This part carries the motors and electronics of a 50 g toy quadcopter. Datum: floor z = 0, y forward, origin midway between the side rotors; mm.

- Four motors, 7 diameter × 16, top faces at z = 20, axes (0, 51), (±41, 0), (0, −47). Each pulls up with 0.23 N and turns a 44 propeller above it, anticlockwise from above at nose and tail, clockwise at the sides.
- Two 0.6 leads from each motor's lower end to the board, hidden from above.
- Soft body above, underside z = 21. A strip clamps it at y = 21 and −14, bearing at z = 29.6 and 27.8. It must not twist.
- Board 24 × 44 × 0.8, centre y = 3, underside z = 16.5, holes (−8.5, 21), (8.5, −9), (9.5, 19).
- Cover below at z = 12.5, holes (±16.4, 19), (±16.4, −16.5). It also ties the arms' roots together, with 1.8 × 3.5 slots for tabs at (±15.1, ±2.7), (±2.7, 26.6), (±2.7, −22.6).
- A soft foot, bore 9, is pressed on under each motor, z = 0 to 5, and must stay on.
- Switch knob through the left wall, 3.2 wide and 3.7 high, with 1.5 travel centred on y = −8.5.
- Pairs of 0.45 light leads pass both side walls at y = 6.3 and 11.7, and the rear wall at x = −8.
- Pressure sensor on the board at (4.5, 16.5), top z = 18.25, under a 6 × 6 × 2 foam pad.
- 1.4 self-tapping screws throughout.
- Moulds open straight; 200,000 a year.

Four motor axes have to stay true to each other, so I make housing, arms and pods as one ABS injection moulding.

The housing is 30.4 × 49.4 mm with 1.2 mm walls and surrounds the board. Each arm is a channel 4.3 mm wide, with a 2 mm groove open below for the leads. Thrust bends its root with 0.23 × 26 = 6 N·mm, about 0.2 MPa, so flight loads don't govern.

A motor enters from below. The 6.96 mm bore grips the 7 mm can, three claws above it take the upward pull, and four legs snap under its rim with barbs that leave 6.1 mm between them. Slits free the legs, and one of them leads the wires up to the arm. The mould forms the socket from above and below, without side cores. The bead round the legs, which keeps the foot on, is a 0.2 mm undercut: the upper half, whose cores reach down behind the legs to the barbs, must lift off first, and then the lower core in the bore and slits must draw back, straight down, so that the legs can bend in as the part is pushed up out of the lower half.

Two posts, 3.2 mm across at the top and flared at the root, pass through the soft body to the strip. Four ribs on the deck's corners, 4 mm high, stop it twisting.

The part in CadQuery (millimetres):

```python
"""Cross frame."""

import math
import cadquery as cq

NOSE_Y, TAIL_Y, WING_X = 51, -47, 41
ROTORS = {
    "nose": (0, NOSE_Y, 270, 106, 1),
    "right": (WING_X, 0, 180, 151, -1),
    "tail": (0, TAIL_Y, 90, 99, 1),
    "left": (-WING_X, 0, 0, 15, -1),
}
SIDES = (1, -1)
DRAFT, FINE_DRAFT = 1, 0.6
WALL = 1
SCREW_D = 1.4
SCREW_LONG = 5
PILOT_D = 1.1
BOSS_D = 3.2
WING_UNDER = 21
SPINE_T = 1.2
SPINE_Y = 3.3
SPINE_Z, SPINE_SLOPE = 29.8, 3  # underside at its middle; it rises toward the nose
SPINE_SCREWS = (21, -14)
SPINE_BORE_H = 1.3
MOTOR_L = 16
MOTOR_FACE = 20
PIPS = {1: 1, -1: 2}  # by hand: so many pips on a blade's root and on its arm tell which propeller goes where
PIP_D = 0.8
PIP_H = 0.2
PIP_PITCH = 1.4
ARM_PIP_X = 12
TUB_W, TUB_L, TUB_Y, TUB_R, TUB_WALL = 30.4, 49.4, 2, 4, 1.2  # centre housing
RIM_Z, DECK_UNDER = 12.5, WING_UNDER - TUB_WALL
DECK_WINDOWS, WINDOW_SIZE = [(7.5, 8.2), (7.5, -16.2)], (8, 7.5, 2.5)
KEY_T = 1.1
KEY_H = 4
KEY_FROM = (10, 9)
POST_FLARE = 0.8  # at the root of the spine's posts
ARM_W, ARM_GROOVE, ARM_ROOF, ARM_ROOT_Z, ARM_END_Z, ARM_FALL = 4.3, 2, (1.5, 3.5), WING_UNDER, 18.5, 20  # the roof thickens toward the pod
TAB_W = 3.2
TAB_T = 1.7
TAB_H = 0.95
TAB_PITCH = 5.4
POD_D, POD_BOTTOM, POD_TOP, POD_SADDLE, FINGER_ROOT = 9.6, 1, 19.6, 2.4, 15
SOCKET_D, SOCKET_DRAFT = 6.96, 0.6  # the bore has this size under the claws, and the lands have it at the barbs, so the can is centred at both ends
LEG_COUNT, LEG_ROOT, LEG_DRAFT = 4, 11, 0.9  # slits part the pod into legs, and let the wash reach the can
GRIP_ARC = 30  # of the land on each leg
BARB_D, BARB_TOP, BARB_LAND = 6.1, MOTOR_FACE - MOTOR_L - 0.05, 0.4  # the legs snap in under the can's rim
CLAW_W, CLAW_IN, CLAW_OUT, CLAW_ANGLES = 2.6, 2.4, 5.1, (90, 180, 270)
BEAD_Z, BEAD_W, BEAD_H = 2.4, 1.6, 0.2  # round the legs; it keeps the foot on
COVER_SCREWS = [(s * 16.4, y) for s in SIDES for y in (19, -16.5)]
WING_LEAD_Y, NOSE_LEAD_Y, TAIL_NOTCH_X, LEAD_NOTCH_W, LEAD_NOTCH_H = 6.3, 11.7, -8, 2.6, 3.8  # ways for the light leads
BOARD_T = 0.8
BOARD_Z = 16.5
BOARD_TOP = BOARD_Z + BOARD_T
BOARD_SCREWS = [(-8.5, 21), (8.5, -9), (9.5, 19)]
SENSOR_AT = (4.5, 16.5)
PAD_SIZE, PAD_R, PAD_SEAT = (6, 6, 2), 1, DECK_UNDER - 0.2  # the sensor squeezes its pad by a third
SWITCH_Y = -8.5
SWITCH_TRAVEL = 1.5
OVERTRAVEL = 0.3
KNOB_W = 3.2
KNOB_H = 3.7
RIM_FLARE = (WING_UNDER - RIM_Z) * math.tan(math.radians(DRAFT))


def mirrored(points):
    return [(s * x, y) for s in SIDES for x, y in points]


def turned(part, angle):
    return part.rotate((0, 0, 0), (0, 0, 1), angle)


def rounded(width, length, radius):
    return cq.Sketch().rect(width, length).vertices().fillet(radius)


def drafted(width, length, z0, z1, angle, radius=0):
    """A rectangle at z0, drawn to z1 with walls that lean in by the angle (out, if that is negative)."""
    if angle < 0:  # draw it from its wide end
        flare = abs(z1 - z0) * math.tan(math.radians(-angle))
        width, length = width + 2 * flare, length + 2 * flare
        radius = radius + flare if radius else 0
        z0, z1, angle = z1, z0, -angle
    plan = rounded(width, length, radius) if radius else cq.Sketch().rect(width, length)
    return cq.Workplane("XY", origin=(0, 0, z0)).placeSketch(plan).extrude(z1 - z0, taper=angle)


def cone(d, z0, z1, draft):
    """Round, d across at z0, narrowing toward z1 by the draft (widening if that is negative)."""
    far = d / 2 - abs(z1 - z0) * math.tan(math.radians(draft))
    return cq.Workplane(obj=cq.Solid.makeCone(d / 2, far, abs(z1 - z0), cq.Vector(0, 0, z0), cq.Vector(0, 0, z1 - z0)))


def pilot(depth):
    """A self-tapping screw's hole, down from z = 0, with its lead-in."""
    return cone(PILOT_D + 0.05, 0, -depth, FINE_DRAFT).union(cone(SCREW_D, 0, -0.4, 30))


def pilot_up(depth):
    return pilot(depth).rotate((0, 0, 0), (1, 0, 0), 180)


def at_rotor(name, part):
    """At a rotor's axis, with x along its arm toward the middle."""
    x, y, heading, *_ = ROTORS[name]
    return turned(part, heading).translate((x, y, 0))


def deck_keys():
    """Ribs on the four corners of the deck."""
    z0, z1 = WING_UNDER, WING_UNDER + KEY_H
    outer, inner = 0.1, 0.1 + KEY_T
    return (
        drafted(TUB_W - 2 * outer, TUB_L - 2 * outer, z0, z1, DRAFT, TUB_R - outer)
        .cut(drafted(TUB_W - 2 * inner, TUB_L - 2 * inner, z0, z1, -DRAFT, TUB_R - inner))
        .translate((0, TUB_Y, 0))
        .cut(drafted(2 * KEY_FROM[0], 2 * TUB_L, z0, z1, -DRAFT))
        .cut(drafted(2 * TUB_W, 2 * KEY_FROM[1], z0, z1, -DRAFT))
    )


def spine_seat(y):
    """Height of the face that a spine screw's head bears on."""
    return SPINE_Z + (y - SPINE_Y) * math.tan(math.radians(SPINE_SLOPE)) + SPINE_T - SPINE_BORE_H


def tub(inset):
    """The centre housing's outside, or a room that lies so far inside it."""
    block = drafted(TUB_W - 2 * inset, TUB_L - 2 * inset, WING_UNDER - inset, RIM_Z, -DRAFT, TUB_R - inset)
    return block.translate((0, TUB_Y, 0))


def arm_length(name):
    """From a rotor's axis to the outside of the housing."""
    x, y, *_ = ROTORS[name]
    return abs(x) - TUB_W / 2 if x else abs(y - TUB_Y) - TUB_L / 2


def at_arm_root(name, part):
    """Where an arm's tabs stand on the rim, just outside the wall's inner face."""
    return at_rotor(name, part.translate((arm_length(name) + TUB_WALL - RIM_FLARE - TAB_T / 2 - 0.1, 0, 0)))


def root_pad():
    """Thickens the wall over a pair of tabs, and fades toward the deck."""
    return drafted(TAB_T + 1.2, TAB_PITCH + TAB_W + 0.2, RIM_Z, DECK_UNDER, 4).translate((0.5, 0, 0))


def tabs():
    return (
        cq.Workplane("XY", origin=(0, 0, RIM_Z - TAB_H))
        .rarray(1, TAB_PITCH, 1, 2)
        .box(TAB_T, TAB_W, TAB_H, centered=(True, True, False))
        .faces("<Z")
        .edges()
        .chamfer(0.25)
    )


def arm(name, width, drops, past):
    """An arm from its pod along x, arching up toward the housing; with drops, the groove under it."""
    end, root, tip = arm_length(name) + past, ARM_ROOT_Z - drops[0], ARM_END_Z - drops[1]
    return (
        cq.Workplane("XZ")
        .moveTo(end, root)
        .lineTo(ARM_FALL, root)
        .tangentArcPoint((POD_D / 4, tip - 0.6), relative=False)
        .lineTo(POD_D / 4, RIM_Z)
        .lineTo(end, RIM_Z)
        .close()
        .extrude(width, both=True)
        .intersect(drafted(3 * end, width, RIM_Z, WING_UNDER, FINE_DRAFT))
    )


def leg_sectors(section):
    """That section, turned through the arc of a land on each leg."""
    sector = cq.Workplane("XZ").polyline(section).close().revolve(GRIP_ARC, (0, 0), (0, 1))
    sectors = cq.Workplane("XY")
    for k in range(LEG_COUNT):
        sectors = sectors.union(turned(sector, (k + 0.5) * 360 / LEG_COUNT - GRIP_ARC / 2))
    return sectors


def land_room():
    """Inside the lands; it opens upward, between the claws."""
    top = SOCKET_D / 2 + (MOTOR_FACE - BARB_TOP) * math.tan(math.radians(SOCKET_DRAFT))
    return leg_sectors([(WALL, BARB_TOP), (SOCKET_D / 2, BARB_TOP), (top, MOTOR_FACE), (WALL, MOTOR_FACE)])


def motor_socket():
    """A bore that opens downward, less a land and a barb on each leg."""
    out, ramp = POD_D / 2, POD_BOTTOM + 0.3
    lands = leg_sectors([(SOCKET_D / 2 + 0.25, ramp), (out, ramp), (out, MOTOR_FACE), (BARB_D / 2, MOTOR_FACE), (BARB_D / 2, BARB_TOP),
                         (BARB_D / 2 + 0.02, BARB_TOP - BARB_LAND)])
    bore = turned(cone(SOCKET_D, MOTOR_FACE, POD_BOTTOM, -SOCKET_DRAFT), 180 / LEG_COUNT)
    return bore.cut(lands).union(land_room())


def bead(d):
    """The low ring that holds a foot, on a round of that diameter."""
    return (
        cq.Workplane("XZ")
        .center(d / 2, BEAD_Z)
        .polyline([(-BEAD_H / 2, -BEAD_W / 2), (BEAD_H - 0.03, 0), (BEAD_H, BEAD_W / 3), (-BEAD_H / 2, BEAD_W / 2)])
        .close()
        .revolve(360, (-d / 2, 0), (-d / 2, 1))
    )


def pod():
    """A sleeve on four legs, with a saddle for the arm, and three fingers whose claws take the motor's thrust."""
    relieved = drafted(POD_D, 2 * POD_D, FINGER_ROOT, MOTOR_FACE, -DRAFT).translate((POD_SADDLE - POD_D / 2, 0, 0))
    sleeve = (
        cone(POD_D, RIM_Z, POD_TOP, DRAFT)
        .cut(relieved)
        .union(cone(POD_D, RIM_Z, POD_BOTTOM, LEG_DRAFT))
        .union(bead(POD_D - 2 * (RIM_Z - BEAD_Z) * math.tan(math.radians(LEG_DRAFT))))
    )
    finger = drafted(CLAW_OUT - CLAW_IN, CLAW_W, RIM_Z, MOTOR_FACE + 1.1 * WALL, DRAFT, 0.5).translate(((CLAW_IN + CLAW_OUT) / 2, 0, 0))
    for angle in CLAW_ANGLES:
        sleeve = sleeve.union(turned(finger, angle))
    for k in range(LEG_COUNT):  # the first slit takes the leads up to the arm
        slit = drafted(POD_D / 2, ARM_GROOVE, LEG_ROOT if k else RIM_Z, POD_BOTTOM, -LEG_DRAFT).translate((POD_D / 2, 0, 0))
        sleeve = sleeve.cut(turned(slit, 360 * k / LEG_COUNT))
    return sleeve


def arm_top(x):
    """Height of an arm's arched back, so far from the rotor's axis."""
    run, fall = ARM_FALL - POD_D / 4, ARM_ROOT_Z - (ARM_END_Z - 0.6)
    radius = (run**2 + fall**2) / (2 * fall)
    return ARM_ROOT_Z - radius + math.sqrt(radius**2 - (ARM_FALL - x) ** 2)


def arm_pips(name):
    """The marks of the rotor's hand, in a row along its arm."""
    marks = cq.Workplane("XY")
    for k in range(PIPS[ROTORS[name][4]]):
        x = ARM_PIP_X + k * PIP_PITCH
        marks = marks.union(cone(PIP_D - PIP_H, 0, -2 * PIP_H, -25).translate((x, 0, arm_top(x) + PIP_H)))
    return marks


def wall_notches():
    """Open toward the cover: ways for the light leads, and the slot of the switch's knob."""
    slot = drafted(2 * TUB_WALL, KNOB_W + SWITCH_TRAVEL + 2 * OVERTRAVEL, RIM_Z, RIM_Z + KNOB_H + 0.3, FINE_DRAFT)
    notches = slot.translate(((TUB_WALL - TUB_W) / 2, SWITCH_Y, 0))
    way = drafted(2 * TUB_WALL, LEAD_NOTCH_W, RIM_Z, RIM_Z + LEAD_NOTCH_H, 3)
    for x, y in mirrored([((TUB_W - TUB_WALL) / 2, y) for y in (WING_LEAD_Y, NOSE_LEAD_Y)]):
        notches = notches.union(way.translate((x, y, 0)))
    return notches.union(turned(way, 90).translate((TAIL_NOTCH_X, TUB_Y - TUB_L / 2 + TUB_WALL / 2, 0)))


def make_frame():
    frame = tub(0)
    for x, y in COVER_SCREWS:
        frame = frame.union(cone(BOSS_D + 0.3, RIM_Z, WING_UNDER - 2, DRAFT).translate((x, y, 0)))
    for name in ROTORS:
        frame = frame.union(at_arm_root(name, root_pad()))
    frame = frame.cut(tub(TUB_WALL))

    sleeve, socket = pod(), motor_socket()
    for name in ROTORS:
        frame = (
            frame.union(at_rotor(name, sleeve))
            .union(at_rotor(name, arm(name, ARM_W, (0, 0), WALL / 2)))
            .union(at_rotor(name, arm_pips(name)))
            .cut(at_rotor(name, arm(name, ARM_GROOVE, ARM_ROOF, 1.5 * TUB_WALL)))
            .cut(at_rotor(name, socket))
        )
    frame = frame.cut(wall_notches())
    for name in ROTORS:
        frame = frame.union(at_arm_root(name, tabs()))

    window = cq.Workplane("XY", origin=(0, 0, DECK_UNDER)).placeSketch(rounded(*WINDOW_SIZE)).extrude(TUB_WALL)
    for x, y in mirrored(DECK_WINDOWS):
        frame = frame.cut(window.translate((x, y, 0)))
    pad = cq.Workplane("XY", origin=(*SENSOR_AT, PAD_SEAT)).placeSketch(rounded(*PAD_SIZE[:2], PAD_R)).extrude(DECK_UNDER - PAD_SEAT)
    frame = frame.union(pad).union(deck_keys())

    for y in SPINE_SCREWS:
        top = spine_seat(y) - WALL
        frame = (
            frame.union(cone(BOSS_D, top, WING_UNDER, -DRAFT).translate((0, y, 0)))
            .union(cone(BOSS_D + 2 * POST_FLARE, WING_UNDER, WING_UNDER + POST_FLARE, 45).translate((0, y, 0)))
            .cut(pilot(SCREW_LONG).translate((0, y, top)))
        )
    for x, y in BOARD_SCREWS:
        frame = frame.union(cone(BOSS_D, BOARD_TOP, DECK_UNDER, -DRAFT).translate((x, y, 0)))
        frame = frame.cut(pilot_up(WING_UNDER - BOARD_TOP).translate((x, y, BOARD_TOP)))
    for x, y in COVER_SCREWS:
        frame = frame.cut(pilot_up(SCREW_LONG).translate((x, y, RIM_Z)))
    return frame


result = make_frame()
```
